Turning at up to 10 rpm, this cam lifts eight levers, each three times a turn. Datum: the axis, at the height of the rim's underside, z up. Sizes in mm.

- Levers: hinged at radius 47, z 16, every 45°. Each has an upright shoe, 13.3 inward of its hinge when level, from z -5.5 to 8. They must swing smoothly from about -12.5° to +10.5°.
- Bearing: bore 12, from z -5.7 to -0.7; inner ring 14.9 across, outer ring starting at 15.3. Its housing ends level with its top.
- Drive: a hexagon, 8 across flats, from z -5.7 to 3.3. It must pass torque, but not the levers' push.
- Loads: 42 N sideways from one lever; 0.15 N m.
- The cam is lifted out through a clear radius of 36.75.
- 25 a year, indoors, greased.

Three lifts a turn means three lobes. The radius follows a cosine, 33 ± 2.9 mm, so the levers start and stop gently, and the flanks climb at no more than 15°. The largest radius, 35.9 mm, passes the way out with 0.85 mm to spare.

It is PETG, printed upside down in fine layers with the seam scattered round the rim, so that no ridge ticks under the shoes. The rim is 4 mm high with both edges broken. Behind it a 2 mm web with six ribs and six holes saves material.

The spigot is printed full and milled to 12.08 mm for a press fit. A shoulder 14.4 mm across touches only the inner ring.

The hexagon socket is drawn 0.24 mm larger a side than the drive, of which the full printing takes 0.04. The drive turns the cam but does not take the levers' push. The wall left at the corners is 1.1 mm.

The part in CadQuery (millimetres):

```python
"""Cam."""

import math
import cadquery as cq

LEAD_IN = 0.4
BASE_H = 7
LOWER_H = 54
UPPER_H = 33
SHOULDER_H = 21
LOWER_Z = BASE_H
UPPER_Z = LOWER_Z + LOWER_H
SHOULDER_Z = UPPER_Z + UPPER_H
CROWN_Z = SHOULDER_Z + SHOULDER_H
DECK_T = 4
LOBES, CAM_R, CAM_RISE = 3, 33, 2.9  # a lobe points along +x
CAM_Z, CAM_H, CAM_WEB, CAM_RIM, CAM_RIB, CAM_EDGE = 135.5, 4, 2, 3, 3, 0.8
HUB_D, HUB_H, CAM_HOLE_D, CAM_HOLE_R = 16, 7, 8, 20
MOUNT_H = 15.8
MOUNT_BEARING = 247.5
MOUNT_Z = CROWN_Z + DECK_T
RACE_BORE = 12
RACE_H = 5
RACE_PRESS = 0.08
RACE_SHOULDER = 1.2
SKIM = 0.04  # mount and cam are printed this much full, and their bearing seats milled to size
RACE_Z = MOUNT_Z + MOUNT_H - RACE_H
DOG_FLATS = 8
DOG_L = 9
DOG_PLAY = 0.2
SET_BEARING = MOUNT_BEARING - 90


def polar(bearing, out, side=0, z=0):
    """The point that lies out along a bearing and side to its left."""
    c, s = math.cos(math.radians(bearing)), math.sin(math.radians(bearing))
    return (out * c - side * s, out * s + side * c, z)


def cam_outline(inset=0, z=0):
    points = [polar(angle, CAM_R - inset + CAM_RISE * math.cos(math.radians(LOBES * angle))) for angle in range(0, 360, 10)]
    return cq.Workplane("XY", origin=(0, 0, z)).spline(points, periodic=True, makeWire=True)


land, drop = CAM_H - CAM_EDGE, CAM_Z - RACE_Z

# three-lobed rim with both edges broken
sections = [cam_outline(inset, z).val() for z, inset in ((0, CAM_EDGE), (CAM_EDGE, 0), (land, 0), (CAM_H, CAM_EDGE))]
cam = cq.Workplane(obj=cq.Solid.makeLoft(sections, True))
cam = cam.cut(cam_outline(CAM_RIM + CAM_EDGE, CAM_WEB).extrude(CAM_H))

# ribs, hub and lightening holes
rib = cq.Workplane("XY", origin=(0, 0, CAM_WEB)).rect(2 * (CAM_R - CAM_RIM), CAM_RIB).extrude(CAM_H - CAM_WEB - 0.6)
for i in range(LOBES):
    cam = cam.union(rib.rotate((0, 0, 0), (0, 0, 1), (90 + 180 * i) / LOBES))
cam = cam.union(cq.Workplane("XY").circle(HUB_D / 2).extrude(HUB_H).faces(">Z").edges().chamfer(0.8))
cam = cam.cut(
    cq.Workplane("XY").polarArray(CAM_HOLE_R, 0, 360, 2 * LOBES).circle(CAM_HOLE_D / 2).extrude(HUB_H)
)

# spigot that is pressed into the 6801 bearing, with a shoulder for its inner ring
cam = cam.union(cq.Workplane("XY").circle(RACE_BORE / 2 + RACE_SHOULDER).extrude(-(drop - RACE_H)))
cam = cam.union(
    cq.Workplane("XY").circle((RACE_BORE + RACE_PRESS) / 2).extrude(-drop).faces("<Z").edges().chamfer(LEAD_IN)
)

# hexagon socket for the dog, whose chamfer leads it in
cam = cam.cut(
    cq.Workplane("XY", origin=(0, 0, -drop))
    .polygon(6, DOG_FLATS + 2 * (DOG_PLAY + SKIM), circumscribed=True)
    .extrude(DOG_L + 0.7)
    .rotate((0, 0, 0), (0, 0, 1), SET_BEARING)
)

result = cam
```
